Each of a drone's two booms is a 20 mm carbon tube inside a smooth shell. This part is the lower half of the shell ahead of the wing. The tube carries the rotor; the shell keeps out rain and smooths the air.

Datum: the tube's axis, under the rotor's centre.
- The shell may reach 110 mm ahead and ends 348 mm behind, where it slips over a saddle's spigot 12 mm long. The boom there is 50 mm wide and 27 mm deep below the axis.
- A motor pad of 60 mm diameter reaches 13 mm below the axis.
- The upper half meets it at the axis's height, over a bonded tape 20 mm wide.
- A heat sink's frame, 86 × 44 mm with 6 mm corners, is bonded in under the rotor, its lower face 28 mm below the axis. It carries about 0.1 kg.
- Both booms take the same part: 240 a year.
- Sun, rain, rotor wash.

The tube takes the rotor's load, so this shell only has to be light, smooth and weatherproof. I vacuum-form it from PC-ABS in a hollow tool, then rout and paint it. The wall is 1.3 mm.

The parting lies at the tube's height, where the boom is widest, and the sides have 2° of draft, so the half drops out of the tool. The section is symmetrical left to right, and one tool therefore serves both booms.

The pad sets the width. Along most of its length the shell is 50 mm wide, but a 60 mm pad will not go in that. Around the rotor it swells to 68 mm, which leaves the pad about 1.5 mm inside the wall at its lower edge, and it closes to a rounded nose 101 mm ahead.

An opening of 86.2 × 44.2 mm is routed under the rotor, with 0.1 mm all round to bond the heat sink's frame. Along its sides the whole wall meets the frame, but over the middle 20 mm of each end they overlap by less than 0.5 mm, and by only 0.1 mm at the least, which is too little to keep rain out. I therefore have the frame bonded in before the halves are closed, while the inside can still be reached, with a 3 mm fillet of adhesive inside along both ends. It seals the wall's inner face to the frame's end, whatever the overlap, and adds less than 1 g. The fillet is laid by hand, so the model of the shell doesn't include it. At the rear the shell stops 0.2 mm short of the saddle.

CAD program (FreeCAD, mm):

```python
"""Front arm bottom. x runs aft and z up; the brief's datum lies at x = -380, y = 0, z = 279."""

import math

import FreeCAD as App
import Part
from FreeCAD import Vector

BOND = 0.16  # glue line against a formed skin
FIT = 0.1  # glue line elsewhere
BUTT = 0.2  # gap at a formed skin's trimmed end
DRAFT = 2
BOOM_Z = 279
ROTOR_X = -380
# x, half width, low z, high z, fullness
BOOM_ROWS = [(-481, 3, 276, 282, 2), (-478, 11, 268, 289, 2), (-468, 19, 258, 297, 2.3), (-448, 26, 252, 302, 2.8),
             (-400, 34, 249, 304, 3.2), (-360, 34, 249, 304, 3.2), (-295, 25, 252, 304, 3.2), (-30, 25, 252, 304, 3.2),
             (-8, 25, 252, 309, 3.2), (12, 25, 252, 318, 3.2)]
BOOM_WALL = 1.3
SADDLE_X = -32
SINK = (86, 44)
SINK_Z = 251


def row_at(rows, x):
    """The row at x, on curves that pass through the given rows and never overshoot them."""
    k = min(max(sum(r[0] <= x for r in rows) - 1, 0), len(rows) - 2)
    rate = lambda i, c: (rows[i + 1][c] - rows[i][c]) / (rows[i + 1][0] - rows[i][0])

    def slope(i, c):
        p, q = rate(max(i - 1, 0), c), rate(min(i, len(rows) - 2), c)
        return 2 * p * q / (p + q) if p * q > 0 else 0

    h = rows[k + 1][0] - rows[k][0]
    t = (x - rows[k][0]) / h
    return [(1 + 2 * t) * (1 - t) ** 2 * rows[k][c] + t * (1 - t) ** 2 * h * slope(k, c) + t * t * (3 - 2 * t) * rows[k + 1][c] + t * t * (t - 1) * h * slope(k + 1, c)
            for c in range(1, len(rows[0]))]


def hull_point(rows, mid, draft, x, turn):
    """A point of a hull's right side; turn runs from -90 at the keel to 90 degrees at the crown."""
    half, low, high, full = row_at(rows, x)
    depth = high - mid if turn > 0 else mid - low
    c, s = math.cos(math.radians(turn)), math.sin(math.radians(turn))
    reach = (abs(c) ** full + abs(s) ** full) ** (-1 / full)
    across, up = c * reach, s * reach
    width = half - math.tan(math.radians(draft)) * depth * abs(up)
    return Vector(x, width * across, mid + depth * up)


def hull_ring(rows, mid, draft, x, wall):
    """The section at x of the surface that lies wall inside the hull: the half below mid, carried on past it."""
    spot = lambda dx, turn: hull_point(rows, mid, draft, x + dx, turn)
    points, runs = [], []
    for turn in (-0.02, -10, -20, -29, -37, -45, -53, -61, -70, -80, -90):
        along = spot(0.01, turn) - spot(-0.01, turn)
        around = spot(0, turn + 0.01) - spot(0, turn - 0.01)
        points.append(spot(0, turn) + along.cross(around).normalize() * wall)
        runs.append(along * (1 / along.x))
    plane = x if x > rows[0][0] + 30 else sum(p.x for p in points) / len(points)
    half = [p + run * (plane - p.x) for p, run in zip(points, runs)]
    rim = half[0] = Vector(plane, half[0].y, mid)
    curve = Part.BSplineCurve()
    curve.interpolate(Points=half + [Vector(p.x, -p.y, p.z) for p in half[-2::-1]],
                      Parameters=[float(i) for i in range(21)])
    past = Vector(plane, rim.y + 0.4, mid + 4 + wall)
    corners = [Vector(plane, -rim.y, mid), Vector(plane, -past.y, past.z), past, rim]
    return Part.Wire([curve.toShape()] + [Part.makeLine(a, b) for a, b in zip(corners, corners[1:])])


def hull(rows, mid, start, end, wall=0, draft=0, step=24):
    """A smooth solid along x through the rows, from start to end, with its sections closer together where it turns quickly."""
    xs = [start + (end - start) * (k / 400) ** 2 for k in range(401)]
    sizes = [row_at(rows, x) for x in xs]
    run = [0]
    for x0, x1, a, b in zip(xs, xs[1:], sizes, sizes[1:]):
        run.append(run[-1] + math.hypot(x1 - x0, 2.5 * max(abs(q - p) for p, q in zip(a[:3], b[:3]))))
    count = max(round(run[-1] / step), 3)
    stations = [xs[min(sum(r <= run[-1] * k / count for r in run), 400)] if k else start for k in range(count + 1)]
    return Part.makeLoft([hull_ring(rows, mid, draft, x, wall) for x in stations], True, False, False, 8)


def block(x0, x1, y0, y1, z0, z1):
    """A block between its faces."""
    return Part.makeBox(x1 - x0, y1 - y0, z1 - z0, Vector(x0, y0, z0))


def opening(x, y, length, width, radius, low, high, gap=0):
    """An upright prism with round corners, gap larger all round."""
    dx, dy = length / 2 + gap, width / 2 + gap
    prism = block(x - dx, x + dx, y - dy, y + dy, low, high)
    upright = [e for e in prism.Edges if e.BoundBox.ZLength > (high - low) / 2]
    return prism.makeFillet(radius + gap, upright)


FRONT_SPAN = (BOOM_ROWS[0][0], SADDLE_X)


def arm_body(span, wall=0):
    """Half of a boom's arm, running on past its open end."""
    past = 8 if not wall else 9
    return hull(BOOM_ROWS, BOOM_Z, span[0], span[1] + past, wall, DRAFT, 14)


def make_front_arm_bottom():
    shell = arm_body(FRONT_SPAN).cut(arm_body(FRONT_SPAN, BOOM_WALL))
    shell = shell.common(block(-500, FRONT_SPAN[1] - BUTT, -50, 50, BOOM_Z - 50, BOOM_Z - BOND / 2))
    # The sink's frame is bonded in here before the halves are closed, with a 3 mm fillet of adhesive inside along both ends
    return shell.cut(opening(ROTOR_X, 0, *SINK, 6, SINK_Z - 5, BOOM_Z, gap=FIT))


result = make_front_arm_bottom()
Part.show(result)
```
